Purpose: a hydraulic ram lies under a crane's boom and pushes its inner section out. Two hangers, one on each side of the boom, carry the ram's middle.

Interfaces, from the ram's pivot axis:
- the boom is a tube 120 wide and 200 high, with its underside 128 mm above the axis
- the ram's pivot block is 118 mm wide and fits between the hangers
- from outside, a 34.9 mm pivot pin enters each hanger. Its flange is 90 mm across and 8 mm thick, held by four M8 x 20 screws on a 47 mm square
- the two pins must line up

Load: 12.5 kN along the boom when the ram pushes, 7.4 kN when it pulls, shared by the pair. The ram rocks by half a degree. Wet hall; 60 a year.

Each hanger takes about 6.2 kN at 128 mm below the boom, a moment of 0.8 kN m. On a plate 144 mm wide and 15 mm thick that is only 15 MPa, so strength doesn't set the sizes. The thickness gives the flange screws a full 12 mm of thread, and the width gives the pin's 90 mm flange a broad seat.

The part is one flat S355 plate, laser cut. It runs up the whole side of the boom, so its upright edges give long welds for the ram's push. Flat against the 120 mm tube, the pair leaves 1 mm on each side of the pivot block.

Below the axis the plate ends 50 mm down, just past the flange, with its corners cut off by 27 mm. The 35 mm pivot hole and four M8 holes are finished after welding, drilled in line through both hangers, since the pins must share one axis.

The model, in FreeCAD:

```python
"""Hanger. Origin: the trunnion."""

import FreeCAD as App
import Part
from FreeCAD import Vector

SIDE_T = 15  # all plates on the boom's sides
CYLINDER_Z = 2342
HANGER_W, HANGER_DROP, HANGER_CUT, HANGER_TOP = 144, 50, 27, 2672
TRUNNION_BOLTS = 47
TRUNNION_D = 35


def corners_of(length, width):
    return [(-length / 2, -width / 2), (length / 2, -width / 2), (length / 2, width / 2), (-length / 2, width / 2)]


def both_sides(half):
    """The corners of a right half, upward, followed by those of the left."""
    return [*half, *[(-x, y) for x, y in reversed(half)]]


def outline(corners):
    """A face through corners (x, y)."""
    points = [Vector(x, y, 0) for x, y in corners]
    return Part.Face(Part.makePolygon(points + points[:1]))


def through(plate, points, diameter):
    holes = [Part.makeCylinder(diameter / 2, SIDE_T + 2, Vector(x, y, -1)) for x, y in points]
    return plate.cut(holes)


TRUNNION_HOLES = corners_of(TRUNNION_BOLTS, TRUNNION_BOLTS)

hanger = outline(both_sides([(HANGER_W / 2 - HANGER_CUT, -HANGER_DROP), (HANGER_W / 2, HANGER_CUT - HANGER_DROP), (HANGER_W / 2, HANGER_TOP - CYLINDER_Z)])).extrude(Vector(0, 0, SIDE_T))
hanger = through(hanger, [(0, 0)], TRUNNION_D)
hanger = through(hanger, TRUNNION_HOLES, 8)

result = hanger
Part.show(result)
```
